This is the body of a small inspection robot, and everything else bolts to it; 100 are needed a year. Measured from the middle of the four wheels, on the axle plane, bearing cartridges with 32 mm spigots, 10.5 mm long, enter both sides 100 mm ahead and behind, each held by four M4 screws on a 44 mm circle. A landing puts 900 N on a wheel, 77 mm outside the hull's side. Two motors, 32 mm across and 102 mm long, lie crosswise 74 mm ahead and behind, with their axes 7 mm low. A 116 x 50 x 42 mm battery enters through the belly in the middle. A 2.5 mm deck covers the top, and a 62 mm drum with a 2.5 mm shell closes the nose, its axis 126 mm ahead. The tyres' inner faces are 199 mm apart. The rear wall carries a camera behind a 20 mm pane, a 12 mm switch, an M12 vent, a 28 mm speaker, an M14 charging socket and an SMA antenna jack. An M5 screw through each side holds a chain idler, 8 mm up, 66 mm ahead on the left and 66 mm behind on the right. A 142 x 76 x 2.5 mm hatch closes the belly. Two guard bars across the nose, the bulkheads of the drum's camera, the battery's holder, the drive board and the chains' wear strips are screwed on too. Rain and water jets must stay out.

The wheel load is 900 N x 77 mm = 69 N·m at each cartridge, so the side walls are 10.5 mm thick there, as much as the spigots are long. I mill the tub from 6061-T6 plate: at 100 a year a casting pattern doesn't pay, and the bores and seal faces come out of one solid piece.

Over most of the length between the cartridges, and along the rear, the walls are cut back to 2.5 mm under the rim. The rim itself stays full width for 8.5 mm, which holds the deck's seal groove and 7 mm blind screw holes. The floor is 2.5 mm thick between 8 mm ribs, with a thick frame round the battery opening for the hatch's recess, groove and threads. The ribs are lowered under the motors.

At the nose two cheeks carry the drum shell on narrow metal lands, 1.25 mm proud, so that its gasket is squeezed by a set amount.

The model, in CadQuery:

```python
"""Hull tub."""

import math
import cadquery as cq

WHEELBASE = 200
AXLE_Y = WHEELBASE / 2
HULL_W, HULL_H, HULL_REAR = 180, 62, 145
SIDE, BELLY = HULL_W / 2, -HULL_H / 2
SKIN = 2.5  # deck, drum shell, floor, hatch and thinned walls
RIM_Z = HULL_H / 2 - SKIN
DRUM_Y, SEAM_Y = -126, -109  # the drum's axis; where its shell meets deck and belly
WALL = 10.5
ROOM_X, ROOM_FRONT, ROOM_REAR, ROOM_R = SIDE - WALL, -97.5, HULL_REAR - WALL, 8.5
BEAM_Y, BEAM_Z = -118, 20  # front face and inner faces of the two beams across the nose
BAY_R = 6.5
DRUM_GAP = 1.3
LAND_W = 1.5
LAND_R = RIM_Z - 0.05
SHELL_BOSS_D = 4.6  # along its two edges the drum shell is screwed down on bosses of the beams, as high as the lands
CHEEK_R = RIM_Z - DRUM_GAP
UNDERCUT_R, UNDERCUT_Y, UNDERCUT_X = 16, 66, 45  # walls thinned under the rim
IDLER_PAD_Y, CHARGE_BAY_Z = -38, 4  # the side wall stays thick at the idler; the rear wall's thinned stretch runs on to the charging socket, there only up to this z
GROOVE_W = 2.7
GROOVE_DEPTH = 1.5
GROOVE_OUT = 2.5
RIB_XS, RIB_W, FRAME_Y = (20, -35), 8, 41  # ribs of the rear bay; the front bay's are turned by 180
HATCH_L, HATCH_W, HATCH_R, HATCH_LAP, HATCH_PLAY, HATCH_EDGE = 142, 76, 6, 11, 0.25, 4.5  # screwed down on metal, outside its seal
HATCH_SCREWS = [(s * (HATCH_L / 2 - HATCH_EDGE), 0) for s in (1, -1)] + [(x, s * (HATCH_W / 2 - HATCH_EDGE)) for x in (-50, 0, 50) for s in (1, -1)]
ROOM, OPENING = (2 * ROOM_X, ROOM_REAR - ROOM_FRONT, ROOM_R), (HATCH_L - 2 * HATCH_LAP, HATCH_W - 2 * HATCH_LAP, BAY_R)  # under deck and hatch
RELIEF_X, RELIEF_Y, RELIEF_DEPTH, BOSS_D = 50, 76, 2, 6  # the ribs are lowered under the drive board, which stands on four bosses
TROUGH_YS, TROUGH_Z = (51, 85), -24  # and under the motors
TAP_DEPTH, SHORT_TAP_DEPTH, EAR_TAP_DEPTH = 7, 6.3, 7.5  # every tapped hole in the skin is blind
EDGE_X, EDGE_Y, SCREW_INNER_X = SIDE - 4, HULL_REAR - 4, 28.7
DECK_SCREWS = [(s * EDGE_X, y) for s in (1, -1) for y in (-35, 24, 83, EDGE_Y)] + [(x, EDGE_Y) for x in (-SCREW_INNER_X, SCREW_INNER_X, 63)]
SOCKET_D = 14
CSK_D, M3_CLEAR = 6.72, 3.4  # ISO 10642 M3
CAMERA_X = -6
BOND = 0.05
CHEEK_SCREW_X, CHEEK_SCREW_ANGLES = 85, (73, 0, -73)
SHELL_SCREW_XS, SHELL_SCREW_Y = [CAMERA_X + x for x in (-35.5, -12, 12, 35.5)], -113.5
BAR_Y = SEAM_Y + 5
BAR_SCREW_XS = (-EDGE_X, -SCREW_INNER_X, SCREW_INNER_X, EDGE_X)
REAR_CAMERA_AT, REAR_SCREW_AT, REAR_PORT_D, REAR_PANE_D, REAR_PANE_T = (0, 6), (12.5, 9), 16, 20, 1.5
SWITCH_AT, VENT_AT, CHARGE_AT, PANEL_HOLE = (-36, 9), (-36, -11), (55, -8), 12.2
SPEAKER_AT, SPEAKER_HOLE, SPEAKER_RING = (32, 0), 3, 7
ANTENNA_X = 66
ANTENNA_Z = 17
SMA_D = 6.35
BEARING_Z = -7
SHORT_SPACER_L = 7
SPIGOT_BORE = 32
FLANGE_PCD = 44
ORING_SEAT_D = 36
ORING_SEAT_DEPTH = 1.15
FLANGE_TAP_DEPTH = 8.2
KEY_L = 10
KEY_END = BEARING_Z - SHORT_SPACER_L
SPROCKET_W = 2.6
SPROCKET_Z = KEY_END - KEY_L
CHAIN_X = SIDE + SPROCKET_Z + SPROCKET_W / 2
IDLER_PIVOT = (-66, 8)
IDLER_HOLE, IDLER_SINK_D, IDLER_SINK = 5.5, 9.5, 5.4
STRIP_HOLES = [(-9.3, s * 35) for s in (1, -1)]
PLATE_T = 2
DISC_T = 0.5
SPRINGS = 4
SPRING_GAP = 1.8
MODULE = 1
GEAR_TEETH = 36
GEAR_W = 6
SPRING_Z = SPROCKET_Z - SPRINGS * SPRING_GAP
GEAR_Z = SPRING_Z - PLATE_T - DISC_T - GEAR_W
PINION_TEETH = 18
PINION_W = 7
MOTOR_X = 42.5
MOTOR_Z = -7
PINION_Z = SIDE + GEAR_Z + (GEAR_W - PINION_W) / 2 - MOTOR_X  # from the motor's face
CENTRES = MODULE * (GEAR_TEETH + PINION_TEETH) / 2
MESH_ANGLE = math.degrees(math.asin(-MOTOR_Z / CENTRES))
MOTOR_Y = AXLE_Y - CENTRES * math.cos(math.radians(MESH_ANGLE))
MOUNT_WALL = 4
MOUNT_SCREW_YS = (-13, 9)
MOUNT_BEARING_Z = PINION_Z + PINION_W + 0.5
MOUNT_SCREW_Z = (MOUNT_WALL + MOUNT_BEARING_Z) / 2
STEADY_X = -50
STEADY_W = 7
STEADY_SCREW_Y = 12
MOUTH_Y = -87  # the opening to the drum is cut back to here
HOLDER_SCREWS = [(x, y) for x in (-25, 25) for y in (-34.5, 34.5)]
CARRIER_L = 74
PIVOT_COLLAR_L = 1
BULKHEAD_X = CARRIER_L / 2 + PIVOT_COLLAR_L
BULKHEAD_T = 7
EAR_Z = 23
STACK_HOLES = [(x, y) for x in RIB_XS for y in (94, 115)]


def polar(r, angle, centre=(0, 0)):
    return centre[0] + r * math.cos(math.radians(angle)), centre[1] + r * math.sin(math.radians(angle))


def slab(length, width, r, height):
    """A plate with rounded corners, from z = 0 to height."""
    return cq.Workplane("XY").rect(length, width).extrude(height).edges("|Z").fillet(r)


def pins(plane, origin, places, d, length):
    """Round pins at places on a plane, along its normal."""
    return cq.Workplane(plane, origin=origin).pushPoints(places).circle(d / 2).extrude(length)


def u_section(inner, outer, back):
    """A half ring toward -y with straight legs to y = back, about the drum's axis."""
    return (
        cq.Workplane("YZ", origin=(0, DRUM_Y, 0))
        .moveTo(back, outer)
        .lineTo(0, outer)
        .threePointArc((-outer, 0), (0, -outer))
        .lineTo(back, -outer)
        .lineTo(back, -inner)
        .lineTo(0, -inner)
        .threePointArc((-inner, 0), (0, inner))
        .lineTo(back, inner)
        .close()
    )


def floor_bays():
    """The pockets between the floor's ribs, as (x0, x1, y0, y1)."""
    cuts = [-ROOM_X, *[x + s * RIB_W / 2 for x in sorted(RIB_XS) for s in (-1, 1)], ROOM_X]
    spans = list(zip(cuts[::2], cuts[1::2]))
    return [(a, b, FRAME_Y, ROOM_REAR) for a, b in spans] + [(-b, -a, ROOM_FRONT, -FRAME_Y) for a, b in spans]


def undercuts():
    """The middle lines of the recesses in the walls, as (start, end, highest z)."""
    x, y = SIDE - SKIN - UNDERCUT_R, HULL_REAR - SKIN - UNDERCUT_R
    sides = [((s * x, s * IDLER_PAD_Y), (s * x, s * UNDERCUT_Y), BEAM_Z) for s in (1, -1)]
    return [*sides, ((UNDERCUT_X, y), (-UNDERCUT_X, y), BEAM_Z), ((ROOM_X - UNDERCUT_R - 0.2, y), (UNDERCUT_X, y), CHARGE_BAY_Z)]


def troughs():
    """Where the ribs are lowered under the motors, as (x0, x1, y0, y1)."""
    return [(*sorted(s * (x + side * RIB_W / 2) for side in (1, -1)), *sorted(s * y for y in TROUGH_YS)) for s in (1, -1) for x in RIB_XS]


def grown_by(opening, out):
    """The length, width and corner radius that lie so far outside an opening."""
    length, width, r = opening
    return length + 2 * out, width + 2 * out, r + out


def seal_groove(opening, height):
    """The groove of a cord seal round an opening."""
    outer = slab(*grown_by(opening, GROOVE_OUT + GROOVE_W / 2), height)
    return outer.cut(slab(*grown_by(opening, GROOVE_OUT - GROOVE_W / 2), height))


STRIP_SCREWS = [(s * (CHAIN_X + x), y) for s in (1, -1) for x, y in STRIP_HOLES]
MOTOR_FEET = [(MOTOR_X + MOUNT_SCREW_Z, y) for y in MOUNT_SCREW_YS] + [(STEADY_X + STEADY_W / 2, s * STEADY_SCREW_Y) for s in (1, -1)]
FOOT_SCREWS = [(s * x, s * (MOTOR_Y + y)) for s in (1, -1) for x, y in MOTOR_FEET]
REAR_CAMERA_SCREWS = [(REAR_CAMERA_AT[0] + s * REAR_SCREW_AT[0], REAR_CAMERA_AT[1] + s * REAR_SCREW_AT[1]) for s in (1, -1)]
REAR_HOLES = {  # places, diameter, depth
    "rear camera": (REAR_CAMERA_SCREWS, 2.4, SKIN),
    "switch and vent": ([SWITCH_AT, VENT_AT], PANEL_HOLE, SKIN),
    "charging socket": ([CHARGE_AT], SOCKET_D + 0.2, SKIN),
    "speaker": ([SPEAKER_AT, *[polar(SPEAKER_RING, 60 * k, SPEAKER_AT) for k in range(6)]], SPEAKER_HOLE, SKIN),
    "antenna": ([(ANTENNA_X, ANTENNA_Z)], SMA_D + 0.15, WALL),
}
EAR_SCREWS = [(CAMERA_X + s * (BULKHEAD_X + BULKHEAD_T / 2), z) for s in (1, -1) for z in (EAR_Z, -EAR_Z)]

room_y = (ROOM_FRONT + ROOM_REAR) / 2
tub = (
    cq.Workplane("YZ")
    .moveTo(HULL_REAR, BELLY)
    .lineTo(HULL_REAR, RIM_Z)
    .lineTo(SEAM_Y, RIM_Z)
    .lineTo(SEAM_Y, CHEEK_R)
    .lineTo(DRUM_Y, CHEEK_R)
    .threePointArc((DRUM_Y - CHEEK_R, 0), (DRUM_Y, -CHEEK_R))
    .lineTo(SEAM_Y, -CHEEK_R)
    .lineTo(SEAM_Y, BELLY)
    .close()
    .extrude(SIDE, both=True)
)
tub = tub.union(u_section(CHEEK_R - 1, LAND_R, BEAM_Y - DRUM_Y).extrude(ROOM_X + LAND_W, both=True))  # lands of the shell
tub = tub.cut(slab(*ROOM, HULL_H).translate((0, room_y, -BEAM_Z)))  # the room, down to the ribs
for x0, x1, y0, y1 in floor_bays():
    bay = slab(x1 - x0, y1 - y0, ROOM_R, BEAM_Z - RIM_Z)
    tub = tub.cut(bay.translate(((x0 + x1) / 2, (y0 + y1) / 2, -BEAM_Z)))
# the drum's room between the cheeks
tub = tub.cut(cq.Workplane("XY", origin=(0, BEAM_Y - HULL_H / 2, 0)).box(2 * ROOM_X, HULL_H, HULL_H))
tub = tub.cut(
    cq.Workplane("XZ", origin=(0, MOUTH_Y, 0))
    .rect(2 * ROOM_X, 2 * BEAM_Z)
    .extrude(HULL_H)
    .edges("|Y")
    .fillet(BAY_R)
)
for start, end, high in undercuts():  # walls thinned under the rim
    angle = math.degrees(math.atan2(end[1] - start[1], end[0] - start[0]))
    tub = tub.cut(
        cq.Workplane("XY", origin=((start[0] + end[0]) / 2, (start[1] + end[1]) / 2, -BEAM_Z))
        .slot2D(math.dist(start, end) + 2 * UNDERCUT_R, 2 * UNDERCUT_R, angle)
        .extrude(BEAM_Z + high)
    )
for x0, x1, y0, y1 in troughs():
    tub = tub.cut(cq.Workplane("XY", origin=(x0, y0, TROUGH_Z)).box(x1 - x0, y1 - y0, BEAM_Z, centered=False))
# the drive board touches only inside the bare rings round its holes
relief = slab(2 * RELIEF_X, ROOM_REAR - RELIEF_Y, BAY_R, -RELIEF_DEPTH).translate((0, (RELIEF_Y + ROOM_REAR) / 2, -BEAM_Z))
tub = tub.cut(relief.cut(pins("XY", (0, 0, -BEAM_Z), STACK_HOLES, BOSS_D, -RELIEF_DEPTH)))
tub = tub.cut(seal_groove(ROOM, -GROOVE_DEPTH).translate((0, room_y, RIM_Z)))
# the hatch's rebate, its seal's groove and the opening
tub = tub.cut(slab(*grown_by((HATCH_L, HATCH_W, HATCH_R), HATCH_PLAY), SKIN).translate((0, 0, BELLY)))
tub = tub.cut(seal_groove(OPENING, GROOVE_DEPTH).translate((0, 0, BELLY + SKIN)))
tub = tub.cut(slab(*OPENING, -BELLY - BEAM_Z).translate((0, 0, BELLY)))

bar_screws = [(x, BAR_Y) for x in BAR_SCREW_XS]
tub = tub.cut(pins("XY", (0, 0, RIM_Z), DECK_SCREWS, 3, -TAP_DEPTH))
tub = tub.cut(pins("XY", (0, 0, -BEAM_Z), STACK_HOLES, 3, -TAP_DEPTH))
tub = tub.cut(pins("XY", (0, 0, BELLY), bar_screws, 3, TAP_DEPTH))
tub = tub.cut(pins("XY", (0, 0, RIM_Z), bar_screws, 3, -SHORT_TAP_DEPTH))
tub = tub.cut(pins("XY", (0, 0, -BEAM_Z), HOLDER_SCREWS + STRIP_SCREWS, 3, -SHORT_TAP_DEPTH))
tub = (
    tub.copyWorkplane(cq.Workplane("YX", origin=(0, 0, BELLY)))
    .pushPoints([(y, x) for x, y in FOOT_SCREWS])
    .cskHole(M3_CLEAR, CSK_D, 90, 2 * SKIN)
)
tub = tub.cut(pins("XY", (0, 0, BELLY + SKIN), HATCH_SCREWS, 3, TAP_DEPTH))
shell_screws = [(x, SHELL_SCREW_Y) for x in SHELL_SCREW_XS]
for s in (1, -1):  # bosses under the shell's edges
    tub = tub.union(pins("XY", (0, 0, s * LAND_R), shell_screws, SHELL_BOSS_D, -s * DRUM_GAP))
    tub = tub.cut(pins("XY", (0, 0, s * LAND_R), shell_screws, 3, -s * TAP_DEPTH))
for s in (1, -1):  # the radial screws round both ends of the drum
    for angle in CHEEK_SCREW_ANGLES:
        origin = (s * CHEEK_SCREW_X, *polar(CHEEK_R, 180 - angle, (DRUM_Y, 0)))
        way = (0, *polar(1, 180 - angle))
        tub = tub.cut(cq.Workplane(cq.Plane(origin, (1, 0, 0), way)).circle(1.5).extrude(-TAP_DEPTH))
tub = tub.cut(pins("XZ", (0, BEAM_Y, 0), EAR_SCREWS, 2.5, -EAR_TAP_DEPTH))
for s in (1, -1):
    tub = (
        tub.copyWorkplane(cq.Workplane(cq.Plane((s * SIDE, 0, 0), (0, s, 0), (s, 0, 0))))
        .pushPoints([(AXLE_Y, 0), (-AXLE_Y, 0)])
        .cboreHole(SPIGOT_BORE, ORING_SEAT_D, ORING_SEAT_DEPTH, WALL + 3)
        .pushPoints([polar(FLANGE_PCD / 2, 45 + 90 * k, (y, 0)) for y in (AXLE_Y, -AXLE_Y) for k in range(4)])
        .hole(4, FLANGE_TAP_DEPTH)
        .pushPoints([IDLER_PIVOT])
        .cboreHole(IDLER_HOLE, IDLER_SINK_D, IDLER_SINK, WALL + 1)
    )
for places, d, depth in [*REAR_HOLES.values(), ([REAR_CAMERA_AT], REAR_PORT_D, SKIN), ([REAR_CAMERA_AT], REAR_PANE_D + 4 * BOND, REAR_PANE_T)]:
    tub = tub.cut(pins("XZ", (0, HULL_REAR, 0), places, d, depth))

result = tub
```
